- Holds the rear bearing of a feed worm in place and sets the worm's end play.
- Datum: the rear face of the bearing's outer ring, 35 in outside diameter; z runs along the worm's axis towards the motor.
- Housing bore: 35, straight.
- At z = 50, give or take 0.2 from one unit to the next, stands the end of the motor's spigot, a ring from 24 to 35 in diameter.
- The bearing's inner ring and cage need 28 clear. The motor's shaft, 24 in diameter, turns inside from z = 15 on.
- End load: up to 5.2 kN when the drill is drawn back. Drilling thrust goes the other way, into the housing.
- Wanted end play: a few hundredths.
- Grease inside, no water.
- 40 a year.

The gap varies by more than the end play allows, so the spacer is made to be adjusted: a plain ring, parted at 50.5 mm and faced to the measured gap, less 0.03 mm of end play, when the unit is built. A ring parted at the nominal 50 mm is too short for the wider gaps: at 50.2 mm it leaves 0.2 mm of play. At 50.5 mm every unit has at least 0.3 mm to face off. That takes the chamfer with it, so the faced end is chamfered again. Shims would do the same, but thin ones could slip into the grease.

It is parted from C45 tube, which leaves little to bore out. The outside is 34.8 mm, so it slides into the 35 mm housing by hand. The 29 mm bore clears the inner ring and cage and leaves 2.5 mm all round the motor's shaft.

The ends are chamfered by 0.3 mm, which leaves a face from 29.6 to 34.2 mm, or 230 mm². The load of 5.2 kN presses on it with 23 MPa, so the steel needs no hardening and can still be faced on any lathe.

The part in CadQuery (millimetres):

```python
"""Worm spacer."""

import cadquery as cq

BEARING = {"6005": (25, 47, 12), "6009": (45, 75, 16), "7202": (15, 35, 11), "6204": (20, 47, 14), "6205": (25, 52, 15),
           "7008": (40, 68, 15), "32006": (30, 55, 17), "32009": (45, 75, 20), "32907": (35, 55, 14)}
SPINDLE_Y = -815
QUILL_D = 80
MODULE = 2.5
FEED_TEETH = 20
RACK_LINE = QUILL_D / 2 - 2 * MODULE  # from the quill's axis to the pitch line of its rack
FEED_Y = SPINDLE_Y - RACK_LINE - MODULE * FEED_TEETH / 2
WORM_SPAN = 72
FEED_MOTOR_Y = -775
WORM_SPACER_Z = (WORM_SPAN / 2 + BEARING["7202"][2], FEED_MOTOR_Y - FEED_Y - 3)
FACING = 0.5  # stock on the nominal length, faced off to set the worm's end play


def extent(span):
    return span[1] - span[0]


hole = 29
d = BEARING["7202"][1] - 0.2
length = extent(WORM_SPACER_Z) + FACING  # as parted
lead = 0.3

ring = (
    cq.Workplane("XY")
    .circle(d / 2)
    .circle(hole / 2)
    .extrude(length)
    .edges("%CIRCLE")
    .chamfer(lead)
)

result = ring
```
